A container spreader has two hollow beams, 604 mm wide and 581 high, centred 720 mm either side of its middle. One plate across their ends joins them and guides two sliding beams. Measured from the middle, at the beams' mid-height, the sliding beams come out at −571 and +869 mm. Each is 280 × 520 mm, but its inner end has 20 mm pads above and below and is put in through the plate. A 60 mm square push rod passes at −230 mm, 115 mm up. A 16 mm cable is strapped to its side, at −269 mm; near the sliding end it climbs to 261 mm up and then crosses to the middle, to pass over that end's cross tube. Drawn in, the sliding end stops against the plate with 12 kN. A frame hangs 690 mm above, and the container below is 2,438 mm wide. The far end needs one too, half a turn round; 200 a year.

One plate cut in a single setting holds both guide openings at their right distance, which separate collars welded on would not. It is S355, 20 mm thick.

Each opening is 283 mm wide, so a beam has 1.5 mm on either side. It is 562 mm high because the beam's end measures 520 + 2 × 20 = 560 mm with its pads and has to pass. The rod's opening is 320 × 225 mm, from −290 to +30 mm and from 65 to 290 mm up, because the cable has to pass as well. An opening for the rod alone, 120 × 100 mm, would stop 165 mm up and cut the cable when the end is drawn in: the cable's top comes to 269 mm and crosses to the middle. The rod has 30 mm clear at its outer side and 20 below; the cable has 13 mm at its outer side, 21 above and 22 beyond the middle. The cross tube bears on the plate at either side of the opening.

The plate is 2,124 mm wide, 40 mm beyond the hollow beams for the weld, and stays within the container's width. It reaches 70 mm above and below them. Between the beams its top rises to 640 mm, which leaves 50 mm under the frame. The openings sit to one side of each beam, so the same plate, turned half round, serves the other end.

The part in FreeCAD (millimetres):

```python
"""Mouth plate. Joins the two hollow beams at one end, rises to 50 mm under the frame above, and guides two sliding beams."""

import FreeCAD as App
import Part
from FreeCAD import Vector

SIDES = (-1, 1)
BEAM_W = 280
BEAM_H = 520
BEAM_WALL = 10
PAD_T = 20
BEAM_Z = 610
TIE_H = 250
LANE_BAR, BEAM_GAP = (12, 100), 3
SLEEVE_X, SLEEVE_W, SLEEVE_H, MOUTH_T = 720, 2 * BEAM_W + 2 * BEAM_WALL + LANE_BAR[0] + 4 * BEAM_GAP, BEAM_H + 2 * PAD_T + 2 * BEAM_WALL + 1, 20
MOUTH_TOP = 1250
BEAM_X = [s * SLEEVE_X + (BEAM_W + LANE_BAR[0]) / 2 + BEAM_GAP for s in SIDES]
DRIVE_ROD = 60
DRIVE_ROD_X = 230
ROD_OPENING = (320, 225)  # also passes the cable, which climbs from the rod's side and crosses to the middle
CHAIN_Z = BEAM_Z + (BEAM_H - TIE_H) / 2 - 20


def rounded_block(w, h, r, x=0, y=0):
    """A block as thick as the plate, with round upright edges, centred on x, y."""
    block = Part.makeBox(w, h, MOUTH_T, Vector(x - w / 2, y - h / 2, -MOUTH_T / 2))
    return block.makeFillet(r, [e for e in block.Edges if e.BoundBox.ZLength > MOUTH_T / 2])


def windows(w, h, r, places=((0, 0),)):
    """Openings with round corners."""
    return [rounded_block(w, h, r, x, y) for x, y in places]


def outline(*corners):
    """A polygon as thick as the plate."""
    points = [Vector(x, y, -MOUTH_T / 2) for x, y in corners]
    return Part.Face(Part.makePolygon(points + points[:1])).extrude(Vector(0, 0, MOUTH_T))


edge, shoulder = SLEEVE_X + SLEEVE_W / 2 + 40, SLEEVE_H / 2 + 70
piece = rounded_block(2 * edge, SLEEVE_H + 140, 40)
piece = piece.fuse(outline((edge - 40, shoulder), (SLEEVE_X, MOUTH_TOP - BEAM_Z), (-SLEEVE_X, MOUTH_TOP - BEAM_Z), (40 - edge, shoulder))).removeSplitter()
openings = windows(BEAM_W + BEAM_GAP, SLEEVE_H - 2 * BEAM_WALL + 1, 0.5, [(x, 0) for x in BEAM_X])
# 30 clear at the rod's outer side and 20 below it
openings += windows(*ROD_OPENING, 20, [((ROD_OPENING[0] - DRIVE_ROD) / 2 - 30 - DRIVE_ROD_X, (ROD_OPENING[1] - DRIVE_ROD) / 2 - 20 + CHAIN_Z - BEAM_Z)])
piece = piece.cut(openings)

result = piece
Part.show(result)
```
